Behind each hip of our running humanoid stands a bare drive with its electronics at the back. Give it a cover that looks finished, takes knocks and comes off for service.

Datum: the drive's axis and the face it is bolted to. That face belongs to a round link, 114 mm across, which the cover should meet flush without pressing on it. The housing is 106 mm across and runs back 40 mm. An end shield takes it to 42 mm. M3 screws for the cover pass the shield at radius 50.5, at 45, 135, 225 and 315 degrees, and need 7 mm of thread in the housing. Behind the shield are a board and a cable clamp, which reaches 51.2 mm back. Six leads leave side by side at 180 degrees, 48.3 mm back, in a band 24 mm wide.

No drive load reaches it. Two per robot, 400 a year.

I cover the whole drive, not only the board, with one deep cup that continues the link's 114 mm diameter. It ends 0.5 mm short of the link, so the screws pull it onto the end shield and never against the link.

PC-ABS takes knocks, and a mould gives the finished surface. The wall is 1.8 mm. The cup is 53.5 mm deep, so it needs its 1 degree of draft, and it still clears the housing by about 1.5 mm at the back. The end lies 54 mm behind the datum, which leaves 1 mm over the cable clamp. A 3 mm high bevel breaks its edge.

Four bosses reach forward to the shield and run out into the skirt, which stiffens them. Each has a 3 mm floor under the screw head, so an M3 x 12 gets its 7 mm of thread. The leads leave by a slot that runs the whole length of the skirt, open to side and end. It is 26 mm wide at the front rim and widens at 3 degrees a side to 31.6 mm at the end, so that no slide is needed.

A window at the rear edge alone, from 44 mm back, would keep the drum from coming off for service. The closed skirt ahead of it would catch on the leads after about 3 mm, and they are plugged in under the drum. The price of the slot is a strip of housing that shows in it, and a skirt that gives more beside it.

CAD program (CadQuery, mm):

```python
"""Roll drum."""

import math
import cadquery as cq

CLEAR = {2: 2.4, 2.5: 2.9, 3: 3.4, 4: 4.5, 5: 5.5, 6: 6.6}
COUNTERBORE = {2: 4.4, 3: 6.2, 4: 7.7, 5: 9.2}
DRAFT, SHUT_OFF = 1, 3  # degrees, on moulded walls and in their windows
INNER_R, ROOT_R = 0.5, 0.3  # the radius of a moulding's inside corners, and of the roots of its bosses and ribs, in walls
SHIELD_FLANGE = 2
OD, STATOR, BACK = 106, 96, -40
COVER_SCREW, COVER_DEPTH, COVER_FLOOR = 3, 14, 3
ROLL_COVER_D = 114
COVER_WALL = 1.8
BOSS_WALL = 1.2

across, face, bevel, skirt = ROLL_COVER_D, ROLL_COVER_D - 8, 3, -0.5
rim_r = (OD + STATOR) / 4
end = BACK - COVER_DEPTH
seat = BACK - SHIELD_FLANGE


def facing_down(z):
    return cq.Workplane(cq.Plane(origin=(0, 0, z), xDir=(1, 0, 0), normal=(0, 0, -1)))


def cover_form(wall=0.0):
    """The cover's outside, or the room that lies a wall inside it, whose corners are round."""
    floor, r = end + wall, across / 2 - wall
    shoulder = r - (skirt - end - bevel) * math.tan(math.radians(DRAFT))
    form = (
        cq.Workplane("XZ")
        .polyline([
            (0, floor),
            (face / 2 - 0.3 * wall, floor),
            (shoulder, floor + bevel - 0.3 * wall),
            (r, skirt),
            (0, skirt),
        ])
        .close()
        .revolve(360, (0, 0, 0), (0, 1, 0))
    )
    if wall:
        form = form.edges("%CIRCLE and (not >Z)").fillet(INNER_R * wall)
    return form


def is_boss_root(edge):
    """Whether a screw's boss meets the cover's floor or wall at this edge of the room."""
    centre = edge.Center()
    if edge.Length() > 15 or abs(centre.y) < 1:
        return False
    on_floor = centre.z < end + COVER_WALL + 0.01
    on_wall = all(math.hypot(p.x, p.y) > rim_r + 1 for p in (edge.startPoint(), edge.endPoint()))
    return on_floor or on_wall


# the screws' bosses run out into the skirt
boss = COUNTERBORE[COVER_SCREW] + 2 * BOSS_WALL
bosses = (
    facing_down(seat)
    .polarArray((rim_r + across) / 2, 45, 360, 4)
    .slot2D(across - rim_r + boss, boss)
    .extrude(seat - (end - 1), taper=-DRAFT)
)
room = cover_form(COVER_WALL).cut(bosses)
room = room.edges().filter(is_boss_root).fillet(ROOT_R * COVER_WALL)

# The screws' wells and holes
wells = (
    facing_down(seat - COVER_FLOOR)
    .polarArray(rim_r, 45, 360, 4)
    .circle(COUNTERBORE[COVER_SCREW] / 2)
    .extrude(seat - COVER_FLOOR - (end - 2), taper=-DRAFT)
)
holes = (
    facing_down(seat)
    .polarArray(rim_r, 45, 360, 4)
    .circle(CLEAR[COVER_SCREW] / 2)
    .extrude(COVER_FLOOR, taper=-DRAFT)
)

# The window of the leads is a slot from the skirt's front rim, so that the drum comes off past the leads.
x0, x1 = -across / 2 - 3, -(across / 2 - 8)
window = (
    facing_down(skirt)
    .center((x0 + x1) / 2, 0)
    .placeSketch(cq.Sketch().rect(x1 - x0, 26).vertices().fillet(2))
    .extrude(skirt - (end - 2), taper=-SHUT_OFF)
)

result = cover_form().cut(room).cut(wells).cut(holes).cut(window)
```
